Over each row of mains terminals on our meter goes a cover that swings open 90 degrees, snaps shut and can be sealed. The installer must see the terminals through it. Both rows are equal; 100,000 covers a year.

Millimetres, y from the meter's centre, z from its back. The hinge ears have 2.2 holes at y 25.7, z 46.2, stand 121.2 apart inside and end at y 27.8. The nose face is at y 22.4. The case shoulder to cover has its top at z 48, its ledge at z 44. It begins at y 26, with the ledge between it and the nose, and is 116.8 wide up to y 30 and 122.2 wide from y 31.8 to 42.6; the case ends at y 44.

A seal lug, 5.6 x 1.8, stands at x 0, y 40.3 up to z 50, in a 15 wide dip whose floor is at z 44. Its outer face has a bead 0.75 proud at z 46.2. The seal hole is centred at z 47.9. Indoors, 55 °C, flame-retardant.

Clear, flame-retardant and springy enough to snap: that points to polycarbonate V0, injection moulded in a polished tool. One shape serves both rows when turned round, so one tool is enough.

The wall is 1.2 mm and follows the shoulder, with a skirt down to 0.2 mm above the ledge. The sides step in near the hinge to pass between the ears. Stub pins of 1.9 mm diameter enter the ears by 0.6 mm, little enough for the cover to spring in.

The hinge edge is rounded about the pivot, so that it turns clear of the case. Open, the upper cover lies against the nose, while the lower one has to be held.

Round the lug the cover dips, which leaves the seal hole free above it. Two slots there leave a strip 1.1 mm wide across a 10.5 mm gap. It bends by about 0.45 mm over the bead and then sits behind it. The strip is highly strained as it passes, so its life and the opening force are still to be tested.

The part in OpenSCAD (millimetres):

```openscad
// Terminal cover.

$fn = 96;

WIDTH = 125;
HEIGHT = 88;
CORNER_R = 1.2;
DRAFT = 0.5;
PLAY = 0.2;
LEDGE_Z = 44;
SHOULDER_Z = 48;
NOSE_H = 44.8;
COVER_T = 1.2;
PIVOT_Y = 25.7;
PIVOT_Z = 46.2;
PIVOT_D = 2.2;
PIVOT_L = 0.8;
EAR_T = 1.9;
DOGLEG_Y = [28.7, 30.5];
DIP_W = 10.5;
DIP_Y = 37.2;
STRIP_Y = 41.5;
STRIP_W = 1.1;
SLOT_H = 3;
COVER_BACK = LEDGE_Z + PLAY;
COVER_FRONT = SHOULDER_Z + COVER_T;
EDGE_R = 0.8;
EDGE_STEPS = 24;
EPS = 0.01;

// How far the draft has drawn the walls in at height z
function drawn_in(z) = (z - COVER_BACK) * tan(DRAFT);

// Extrudes a (y, z) profile along x, centred on x = 0.
module across(length) {
    rotate([90, 0, 90])
        linear_extrude(length, center = true)
            children();
}

// The upper cover, set in by inset and beginning at y = start.
// Each of rims is a height and how far the walls are drawn in there.
module shoulder(inset, start, rims) {
    wide = WIDTH / 2 - inset;
    narrow = WIDTH / 2 - EAR_T - PLAY - inset;
    top = HEIGHT / 2 - inset;
    low = DOGLEG_Y[0] + inset / 2;
    high = DOGLEG_Y[1] + inset / 2;
    r = max(CORNER_R - inset, 0.4);

    difference() {
        hull()
            for (rim = rims)
                translate([0, 0, rim[0] - EPS])
                    linear_extrude(EPS)
                        offset(delta = -rim[1])
                            hull() {
                                translate([-wide, start])
                                    square([2 * wide, 1]);
                                for (x = [r - wide, wide - r])
                                    translate([x, top - r])
                                        circle(r);
                            }
        // Room for the ears, up to the doglegs
        for (side = [0, 1])
            mirror([side, 0, 0])
                for (i = [1 : len(rims) - 1])
                    hull()
                        for (rim = [rims[i - 1], rims[i]])
                            translate([0, 0, rim[0]])
                                linear_extrude(EPS)
                                    offset(r = rim[1])
                                        polygon([
                                            [narrow, start - 5],
                                            [narrow, low],
                                            [2 * wide - narrow, 2 * high - low],
                                            [2 * wide - narrow, start - 5]
                                        ]);
    }
}

// The dip round the upper seal lug: a 45 degree ramp down to a floor.
// The ramp runs on below the floor by under.
module seal_dip(floor_z, width, under = 0) {
    foot = DIP_Y + (floor_z - LEDGE_Z) * tan(45 / 2);
    across(width)
        polygon([
            [foot + under, floor_z - under],
            [HEIGHT, floor_z - under],
            [HEIGHT, floor_z + 6],
            [foot - 6, floor_z + 6]
        ]);
}

// The hollow behind a terminal cover.
module cover_room() {
    intersection() {
        difference() {
            shoulder(COVER_T, NOSE_H / 2,
                     [for (z = [COVER_BACK - 1, SHOULDER_Z]) [z, drawn_in(z)]]);
            seal_dip(COVER_BACK, DIP_W + 2 * COVER_T, under = 2);
        }
        across(2 * WIDTH) {
            hull()
                for (y = [PIVOT_Y, HEIGHT / 2])
                    translate([y, PIVOT_Z])
                        circle(SHOULDER_Z - PIVOT_Z);
            square([HEIGHT, PIVOT_Z + 1]);
        }
    }
}

// The drafted cover with its front edge rounded.
module cover_block() {
    edge_z = COVER_FRONT - EDGE_R;
    edge_in = drawn_in(edge_z) + EDGE_R / cos(DRAFT);
    shoulder(0, NOSE_H / 2 - 1, concat(
        [[COVER_BACK - 1, drawn_in(COVER_BACK - 1)]],
        [for (i = [0 : EDGE_STEPS])
            let (a = DRAFT + (90 - DRAFT) * i / EDGE_STEPS)
            [edge_z + EDGE_R * sin(a), edge_in - EDGE_R * cos(a)]]
    ));
}

// The hinge edge curls round the pivots
module cover_side() {
    hull() {
        translate([PIVOT_Y, PIVOT_Z])
            circle(PIVOT_Z - COVER_BACK);
        intersection() {
            translate([PIVOT_Y, PIVOT_Z])
                circle(COVER_FRONT - PIVOT_Z);
            translate([PIVOT_Y - PIVOT_Z + COVER_BACK, PIVOT_Z])
                square(HEIGHT / 2);
        }
        translate([PIVOT_Y, COVER_BACK])
            square([HEIGHT / 2, COVER_FRONT - COVER_BACK]);
    }
}

difference() {
    union() {
        intersection() {
            cover_block();
            across(2 * WIDTH)
                cover_side();
        }
        translate([0, PIVOT_Y, PIVOT_Z])
            rotate([0, 90, 0])
                cylinder(h = WIDTH - 2 * (EAR_T + PLAY - PIVOT_L),
                         r = (PIVOT_D - 0.3) / 2, center = true);
    }
    seal_dip(COVER_BACK + COVER_T, DIP_W);
    cover_room();
    // The lug's window leaves a strip across the dip, which springs over the bead
    for (y = [STRIP_Y - SLOT_H / 2, STRIP_Y + STRIP_W + SLOT_H / 2])
        translate([0, y, COVER_BACK - EPS])
            linear_extrude(COVER_T + 2 * EPS)
                offset(r = 0.5)
                    square([DIP_W - 1, SLOT_H - 1], center = true);
}
```
